This plate divides a cabinet dryer's duct in two and carries the fan that moves air from one half to the other. Datum: the fan's centre.

1. The duct is 52 mm wide at its top, 47.9 mm above the datum, and each side wall leans in by 1°. Its floor is 29.8 mm below the datum.
2. Guides on both walls form slots, 2.2 mm wide at the narrowest. The plate slides in from above. A gasket closes over its top edge.
3. Fan: 40 mm square, four M3 screws at 32 mm pitch, 15 g.
4. Humidity sensor: one M3 screw, 9 mm to the left and 34 mm above the datum.
5. A thin two-wire lead crosses from one half to the other.
6. Water on the fan's side must reach a drain on the other side.
7. Damp air, low voltage. 2,000 wanted each year.

A flat plate is enough, since the duct's guides hold both its edges. It is die cut from 2 mm ABS V0 sheet, which slides in the 2.2 mm slots, does not rust, and resists flame beside the fan's wiring.

The outline follows the duct with 0.3 mm at each side and 0.1 mm at the floor, so little air slips back round the fan. A 36 mm hole opens the fan's full blade circle. Five 3.4 mm holes take the fan's and the sensor's screws.

Two notches do the rest. One at the bottom, 6 x 3 mm, lets water through to the drain. It leaks a little air, but its 18 mm² is under 2 % of the fan's opening. One in the top edge, 4 x 4 mm, passes the lead. It is open at the edge, so the lead is laid in without threading.

The part in CadQuery (millimetres):

```python
"""Fan plate."""

from math import radians, tan
import cadquery as cq

DECK_Z = 132
WALL = 3
M3_CLEAR = 3.4
BOND = 1                                # thickness of the sealant under the cabinet's floor
FLOOR_SET = WALL + BOND
FLOOR_Z = DECK_Z + FLOOR_SET
DUCT = (196, 52)
DUCT_H = 82
DUCT_T = 2.5
GUTTER = 2
DUCT_DRAFT = 1
DUCT_SLOPE = tan(radians(DUCT_DRAFT))
SEAL_T = 6
DUCT_Z = FLOOR_Z - 0.68 * SEAL_T
STACK_X = -50
COLD_FAN = (40, 10, 32)
FAN_Z = 84
PLATE_T = 2
SENSOR_AT = (-9, 34)
DIVIDER_H, WEEP, LEAD_NOTCH, NOTCH_X = DUCT_H - DUCT_T + STACK_X * tan(radians(GUTTER)) - 0.1, (6, 3), (4, 4), -15
NOTCH = ((-1, 0), (-1, 1), (1, 1), (1, 0))
DIVIDER_X = [DUCT[1] / 2 - 0.3 - h * DUCT_SLOPE for h in (0, DIVIDER_H)]
DIVIDER = [(x, DUCT_Z - FAN_Z - h) for x, h in (
    (DIVIDER_X[0], 0), *[(NOTCH_X - s * LEAD_NOTCH[0] / 2, down * LEAD_NOTCH[1]) for s, down in NOTCH], (-DIVIDER_X[0], 0),
    (-DIVIDER_X[1], DIVIDER_H), *[(s * WEEP[0] / 2, DIVIDER_H - up * WEEP[1]) for s, up in NOTCH], (DIVIDER_X[1], DIVIDER_H))]

plate = (
    cq.Workplane("XY")
    .polyline(DIVIDER).close()
    .moveTo(0, 0).circle((COLD_FAN[0] - 4) / 2)
    .pushPoints([(x * COLD_FAN[2] / 2, y * COLD_FAN[2] / 2) for x in (-1, 1) for y in (-1, 1)] + [SENSOR_AT])
    .circle(M3_CLEAR / 2)
    .extrude(PLATE_T)
)

result = plate
```
